Under a drone's frame hangs a U-shaped sheet bay, 162 mm wide outside, 150 mm high and 266 mm long, with 1.5 mm walls and 1.5 mm inside bend radii. Both its ends are open, and each needs a wall that keeps the bay square. Packs on its floor and a loaded cargo box hung under it can push sideways with 130 N at each end. The bay's sides have 3.1 mm holes 10 mm in from the end, 28 and 122 mm above its underside. The packs' wells leave 5 mm behind the end plane and 10 mm beside them. Make 400 a year, for use outdoors.

A flat wall with a flange on each side does the job: the wall resists racking in its own plane, and the flanges pass the force to the bay's sides. A push of 130 N at the floor, 150 mm below the frame, becomes about 120 N up one side and down the other, or 60 N of shear a rivet.

I laser-cut it from 1.5 mm 5052-H32, which bends without cracking, and fold both flanges the same way. It is 159 mm wide to fit between the walls. The flanges are 18 mm deep and fit beside the wells; their 3.1 mm holes lie 10 mm from the outer face to meet those in the bay.

The wall starts 3.5 mm above the bay's underside, 0.5 mm clear of the floor's bend radius, and stops 0.5 mm below the top. Black anodising protects it outdoors.

CAD program (OpenSCAD, mm):

```openscad
// Bay end. Its outer face lies on z = 0, and y is the height in the bay.

$fn = 96;

floor_z = 626;
box_top = 476;
sheet_t = 1.5;
RIVET_PLAY = 0.1;
bay_w = 162;
bay_return = 18;
bay_h = floor_z - box_top;
bay_rivets = [28, 122];
bay_rivet_in = 10;
eps = 0.01;

bay_end_w = bay_w - 2 * sheet_t;
bay_end_from = 2 * sheet_t + 0.5;

// A rectangle standing on y = 0, with its two lower corners rounded.
module round_bottom(w, h, r) {
    hull() {
        for (x = [-1, 1])
            translate([x * (w / 2 - r), r]) circle(r);
        translate([-w / 2, r]) square([w, h - r]);
    }
}

// The section of a U that is w wide and h high outside, with an inside radius of one thickness.
module u_section(w, h, t) {
    difference() {
        round_bottom(w, h, 2 * t);
        translate([0, t]) round_bottom(w - 2 * t, h - t + eps, t);
    }
}

difference() {
    translate([0, bay_h - 0.5, 0])
        rotate([90, 0, 0])
            linear_extrude(bay_h - bay_end_from - 0.5)
                u_section(bay_end_w, bay_return, sheet_t);
    for (y = bay_rivets)
        translate([0, y, bay_rivet_in])
            rotate([0, 90, 0])
                cylinder(d = 3 + RIVET_PLAY, h = bay_end_w + 2 * eps, center = true);
}
```
